- One arm of a two-arm folding linkage that leads cables from a fixed box to a sliding drawer. Both arms are the same piece, one turned over.
- Pivots: 5 mm spindles on two posts, 35 mm apart with the drawer shut and 560 mm apart fully out. The arms meet at a free elbow.
- The elbow swings sideways from the posts. There is 370 mm of room, and the cables loop 48 mm past the elbow.
- Height: the arms' flat backs pass 0.3 mm apart; 14 mm is free on the other face.
- Width: 14 mm free on either side of the post's centre.
- Load: own weight and four cables, a 7.6 mm bundle, tied on. They join the arm beside its post.
- Moved by hand; dry room.
- 6,000 a year.

Each arm hangs out from its post with little support at the elbow, and its partner passes 0.3 mm away. A flat strip 20 mm wide in 1.21 mm steel would droop about 4 mm under its own weight. I bend the edges up into a U, 20 mm wide and 9 mm high, for stiffness.

The pivot holes are 320 mm apart. Fully out, each arm spans 280 mm of the 560 mm between the posts, so the linkage stays bent and can't lock straight. Shut, elbow and cable loop need 368 mm of the 370 mm.

The ties pass through two 3.2 mm holes in one side wall, since a tie through the back would foul the other arm. The opposite wall is cut away for the first 78 mm, where the cables come in from the post.

Galvanised sheet is laser cut and bent, with no coating afterwards. The edges that cables lie on are covered with a rubber strip.

CAD program (CadQuery, mm):

```python
"""Cable link. Half of the cable arm. The ties go through a wall, since the two webs pass close over each other.."""

import cadquery as cq

T = 1.21
RADIUS = 1.2
BEND = T + RADIUS
LINK_L = 320
LINK_W = 20
PIVOT_D = 5
TIE_X = (50, LINK_L - 30)
TIE_Z = 4.6
LINK_END = 8
LINK_H = 9

inside = (
    cq.Workplane("XY", origin=(-LINK_END, 0, T))
    .box(LINK_L + 2 * LINK_END, LINK_W - 2 * T, LINK_H, centered=(False, True, False))
    .edges("|X and <Z")
    .fillet(RADIUS)
)

# where the cables come in
cable_entry = cq.Workplane("XY", origin=(-LINK_END, LINK_W / 2 - BEND - 0.5, 0)).box(
    70 + LINK_END, LINK_W, LINK_H, centered=False
)

result = (
    cq.Workplane("XY", origin=(-LINK_END, 0, 0))
    .box(LINK_L + 2 * LINK_END, LINK_W, LINK_H, centered=(False, True, False))
    .edges("|X and <Z")
    .fillet(BEND)
    .cut(inside)
    .cut(cable_entry)
    .copyWorkplane(cq.Workplane("XY"))
    .pushPoints([(0, 0), (LINK_L, 0)])
    .circle((PIVOT_D + 0.2) / 2)
    .cutBlind(6)
    .copyWorkplane(cq.Workplane("XZ", origin=(0, -LINK_W / 2, 0)))
    .pushPoints([(x, TIE_Z) for x in TIE_X])
    .circle(3.2 / 2)
    .cutBlind(-2)
)
```
